Everything that turns in a 400 W servo motor sits on this part. Distances are from the mounting face, plus toward the belt.

- Tip at +30: wheel with bore 14 H7 from +11.7 to +29.8, key 5 x 5 x 25 with one round end, M5 thread 10 deep.
- Lip seal on 14 mm, -1.4 to +2.6.
- Bearings: bore 15, -15.3 to -4.3; bore 12, -95.5 to -87.5.
- Flywheel ring: bore 19 H6, -25 to -16.6.
- Two magnet cores: bore 16 H6, each 25.3 long, from -27.3 rearward. Each has two opposed keyways 3.05 wide, to 9.3 mm radius; the cores stand 7.5° apart.
- Encoder hub: bore 8 H7, -102.9 to -95.5. It clamps the rear bearing's inner ring; its M3 screw reaches to -97.5.

Loads: 3.8 N m peak, 245 N across at +20.75, 98 N along either way, 5,000 rpm. We need 50,000 a year.

The parts slide on from both ends, so the diameters step down from one collar, 21 mm across and 1.3 mm wide. The front bearing stops on one side of it, the flywheel ring on the other.

I turn the shaft from C45, which can be induction hardened where the seal's lip runs, and grind the seats between centres. For the centres, both ends have 60° countersinks, with mouths of 6.2 mm (M5) and 4.2 mm (M3), so each centre bears on a cone 1 mm deep. In the usual 90° countersink it would bear only on the thread's edge. Relief grooves 1.2 mm wide let the wheel run out at the shoulders. The ring's seat is 19.04 mm, for a press fit. The cores' seat is 15.97 mm, so they slip on for bonding.

A 3 mm hole crosses the shaft at the middle of each core. The two are 7.5° apart, so pins in them drive the cores and set their angle.

The 12 mm seat ends 0.3 mm short of the bearing's rear face, so the hub clamps the ring and not the shaft. At the keyway's inner end, taken as 11 mm round, bending is 245 x 15.75/131 = 29.5 MPa.

The part in CadQuery (millimetres):

```python
"""Shaft."""

import math
import cadquery as cq

FRAME = 60
LEAD_IN = 0.4
FLANGE_T = 7.5
FLANGE_WEB = 2.8
HOUSING_L = 85.5
BRACKET_T = 4.5
BEARING_WALL = 2
FRONT_BEARING = (15, 35, 11, 21.4)  # 6202
REAR_BEARING = (12, 28, 8, 17.1)  # 6001
WAVE_ROOM = 1.5  # room for a spring washer between the front flange and the front bearing
STACK_FRONT_X = -27.3
SKEW = 7.5
CORE_BORE = 16
CORE_L = 25.3
CORE_PLAY = 0.03
CORE_DOWEL = (3, 18)
INERTIA_BORE = 19
SHAFT_D, SHAFT_TIP_X, SHAFT_CHAMFER = 14, 30, 0.5
KEY_W, KEY_H, KEY_L, KEYWAY_DEPTH = 5, 5, 25, 3
TIP_THREAD, HUB_THREAD = 10, 7
COLLAR_D, COLLAR_L, WAIST_D = 21, 1.3, 15
STUB_D, STUB_L, STUB_PLAY, CLAMP_GAP = 8, 7, 0.02, 0.3
BEARING_GRIP, PRESS_GRIP = 0.01, 0.04
RELIEF_W, RELIEF_DEPTH = 1.2, 0.2
HOUSING_REAR_X = -FLANGE_T - HOUSING_L
BRACKET_REAR_X = HOUSING_REAR_X - BRACKET_T
WAVE_X = -FLANGE_WEB
FRONT_BEARING_X = WAVE_X - WAVE_ROOM - FRONT_BEARING[2]  # rear faces of the bearings
REAR_BEARING_X = BRACKET_REAR_X + BEARING_WALL
COLLAR_X = FRONT_BEARING_X - COLLAR_L
CORE_ROWS = [(STACK_FRONT_X - CORE_L, -SKEW / 2), (STACK_FRONT_X - 2 * CORE_L, SKEW / 2)]  # rear face and turn of each core
STUB_X = REAR_BEARING_X + CLAMP_GAP
SHAFT_REAR_X = STUB_X - STUB_L


def polar(radius, degrees):
    return radius * math.cos(math.radians(degrees)), radius * math.sin(math.radians(degrees))


def half_section(*corners):
    """Half the section of a round piece, from its (radius, z) corners."""
    return cq.Workplane("XZ").polyline(corners).close()


def facing_down(z):
    return cq.Plane((0, 0, z), (1, 0, 0), (0, 0, -1))


CORES_REAR_X = CORE_ROWS[-1][0]
CORE_DOWELS = [cq.Plane((0, 0, x + CORE_L / 2), (0, 0, 1), (*polar(1, turn), 0)) for x, turn in CORE_ROWS]  # in the shaft
SHAFT_FRONT_STEPS = [  # diameter, and the shoulder that each runs up to, from the tip
    (SHAFT_D, WAVE_X - 1), (FRONT_BEARING[0] + BEARING_GRIP, FRONT_BEARING_X)]
SHAFT_REAR_STEPS = [  # the same from the rear end
    (STUB_D - STUB_PLAY, STUB_X), (REAR_BEARING[0] + BEARING_GRIP, REAR_BEARING_X + REAR_BEARING[2]), (WAIST_D, CORES_REAR_X - LEAD_IN),
    (CORE_BORE - CORE_PLAY, STACK_FRONT_X), (INERTIA_BORE + PRESS_GRIP, COLLAR_X)]
SHAFT_RELIEFS = [  # diameter, and where the groove begins, at each ground shoulder
    (SHAFT_FRONT_STEPS[0][0], SHAFT_FRONT_STEPS[0][1]), (SHAFT_FRONT_STEPS[1][0], FRONT_BEARING_X),
    *[(d, z - RELIEF_W) for d, z in SHAFT_REAR_STEPS if d != WAIST_D]]


def shaft_corners(steps, end, way):
    """One half of the shaft, from its end at z = end to the collar, each step with its lead-in."""
    corners, z, last = [], end, 0
    for d, shoulder in steps:
        lead = min(SHAFT_CHAMFER, 0.6 * (d - last) / 2)
        corners += [(d / 2 - lead, z), (d / 2, z + way * lead), (d / 2, shoulder)]
        z, last = shoulder, d
    return corners + [(COLLAR_D / 2, z)]


shaft = half_section(
    (0, SHAFT_TIP_X),
    *shaft_corners(SHAFT_FRONT_STEPS, SHAFT_TIP_X, -1),
    *shaft_corners(SHAFT_REAR_STEPS, SHAFT_REAR_X, 1)[::-1],
    (0, SHAFT_REAR_X),
).revolve(360, (0, 0, 0), (0, 1, 0))

for d, z in SHAFT_RELIEFS:
    floor = d / 2 - RELIEF_DEPTH
    groove = half_section((floor, z), (FRAME, z), (FRAME, z + RELIEF_W), (floor, z + RELIEF_W))
    shaft = shaft.cut(groove.revolve(360, (0, 0, 0), (0, 1, 0)))

for plane, d, core, depth in (
    (cq.Plane((0, 0, SHAFT_TIP_X), (1, 0, 0), (0, 0, 1)), 5, 4.2, TIP_THREAD),
    (facing_down(SHAFT_REAR_X), 3, 2.5, HUB_THREAD),
):
    shaft = (
        shaft.copyWorkplane(cq.Workplane(plane))
        .pushPoints([(0, 0)])
        .cskHole(d, d + 1.2, 60, depth)  # seats the grinder's 60 degree centres
        .pushPoints([(0, 0)])
        .hole(core, depth + d / 2)
    )

keyway = (
    cq.Workplane(cq.Plane((SHAFT_D / 2 - KEYWAY_DEPTH, 0, SHAFT_TIP_X), (0, 0, 1), (1, 0, 0)))
    .slot2D(2 * KEY_L, KEY_W)
    .extrude(KEY_H)
)
shaft = shaft.cut(keyway)

for plane in CORE_DOWELS:
    shaft = shaft.cut(cq.Workplane(plane).circle(CORE_DOWEL[0] / 2).extrude(CORE_BORE, both=True))

result = shaft
```
